In a microscope's lamp, a belt pulley has to turn the lever of an iris diaphragm through 90 degrees, while a 20 mm beam passes up the middle. Heights count from the lower face of the 6805 bearing (25 x 37 x 7 mm) that carries the part. The iris's ring, 30 mm across, ends 2.5 mm below it; the lever, 1.6 mm thick, points outward 3.5 mm below it and ends 18.5 mm from the axis. Round it is a fixed bore of 38 mm, with a floor at 4.5 mm below. The pulley has a 25 mm bore, lies from 8.5 to 24.5 mm above and grips with an M3 set screw. Another pulley turns from 27 mm upward. The drive gives 0.2 N m at most, and the belt's side pull must not reach the iris. Sixty a year.

Everything here is round about one axis except the lever, so I turn the sleeve from 6061 bar and mill a single slot. Black anodising keeps stray light down.

The upper part is a tube with a 20 mm bore and a 2.5 mm wall. It is 0.006 mm over 25 where the bearing's inner ring is pressed on, and 0.02 under above that, so the pulley slides on by hand. A 28 mm shoulder stops the ring.

Below, the tube widens into a skirt, 36 mm outside and 31 inside, which surrounds the iris's ring with 0.5 mm to spare. The slot in it is 1.64 mm wide. It takes the lever round but leaves it free to slide lengthwise, so the belt's pull ends in the bearing. At full torque the lever feels about 0.2 / 0.017 = 12 N. The skirt stops 0.4 mm above the floor.

CAD program (FreeCAD, mm):

```python
"""Iris sleeve. z = 0 lies 6.5 below the bearing's lower face."""

import FreeCAD as App
import Part
from FreeCAD import Vector

BREAK = 0.5  # lead-ins and broken edges
DECK_TOP = 116
THIN_BEARING = (25, 37, 7)
SHAFT_PRESS = 0.006
SLIP = 0.02
PULLEY_L = 16
PULLEY_MID = 11.5
HUB_BORE = 20
HUB_RIM = 28
LAMP_FLANGE_T = 4
IRIS_D = 30
LEVER_D = 1.6
HOUSING_SEAT = 2
IRIS_BEARING_Z = 6.5
SKIRT_D = 36
IRIS_BELT_Z = 142.5


def block(xs, ys, zs):
    size = [abs(b - a) for a, b in (xs, ys, zs)]
    return Part.makeBox(*size, Vector(min(xs), min(ys), min(zs)))


def turned(*outline):
    """A turned piece, its half section through points (diameter, z)."""
    points = [Vector(d / 2, 0, z) for d, z in outline]
    section = Part.Face(Part.makePolygon(points + points[:1]))
    return section.revolve(Vector(0, 0, 0), Vector(0, 0, 1), 360)


inside, _, width = THIN_BEARING
low, web, seat, top = LAMP_FLANGE_T - HOUSING_SEAT + 0.4, LAMP_FLANGE_T + BREAK, IRIS_BEARING_Z, IRIS_BELT_Z - PULLEY_MID + PULLEY_L - DECK_TOP
sleeve = turned((IRIS_D + 1, low), (SKIRT_D, low), (SKIRT_D, seat - BREAK), (HUB_RIM, seat - BREAK), (HUB_RIM, seat), (inside + SHAFT_PRESS, seat), (inside + SHAFT_PRESS, seat + width),
                (inside - SLIP, seat + width + BREAK), (inside - SLIP, top - BREAK), (inside - 2 * BREAK, top), (HUB_BORE, top), (HUB_BORE, web), (IRIS_D + 1, web))
sleeve = sleeve.cut(block((0, SKIRT_D), (-LEVER_D / 2 - SLIP, LEVER_D / 2 + SLIP), (low, web))).removeSplitter()

result = sleeve
Part.show(result)
```
